- The part joins a heat press's upright column to its base plate.
- Column: steel tube, 47.9 mm outside, standing on the base plate and square to it.
- Base plate: 10 mm steel, with four M8 tapped holes 28 mm either way from the column's axis. The plate ends 53 mm behind that axis.
- Load each time the press is shut: the column pulls upwards with 1.7 kN and is bent backwards with 416 N·m, so the front of the joint tries to lift.
- The column must not work loose over 80,000 pressings.
- Indoors, dry.
- Needed: 4,000 a year.

The bending decides this joint. If the flange tips about its rear rim, 50 mm behind the axis, the two front screws resist 416 + 1.7 x 50 = 501 N·m at a distance of 78 mm. That is about 3.2 kN each, which M8 screws carry easily.

I make it a 100 mm disc of 10 mm S235, which stays inside the plate's rear edge and welds well to a mild steel tube. The 48.3 mm hole lets the tube drop through to the base plate, and a fillet weld runs all round on top. Between the tube and the 13 mm screw heads there are 9 mm for that weld.

The outline and the middle hole are laser-cut. The four 9 mm holes are narrower than the plate is thick, so they are drilled in a jig. The flange is blackened together with the column after welding.

CAD program (CadQuery, mm):

```python
"""Column flange."""

import cadquery as cq

SIDES = -1, 1
CLEAR = {3: 3.4, 4: 4.5, 5: 5.5, 6: 6.6, 8: 9, 10: 10.5}  # holes that pass a screw
FLANGE_D, FLANGE_T, FLANGE_HOLE, FLANGE_BOLTS = 100, 10, 48.3, [(s * 28, e * 28) for s in SIDES for e in SIDES]

flange = (
    cq.Workplane("XY")
    .circle(FLANGE_D / 2)
    .circle(FLANGE_HOLE / 2)
    .extrude(FLANGE_T)
    .faces(">Z")
    .workplane(origin=(0, 0, FLANGE_T))
    .pushPoints(FLANGE_BOLTS)
    .hole(CLEAR[8])
)

result = flange
```
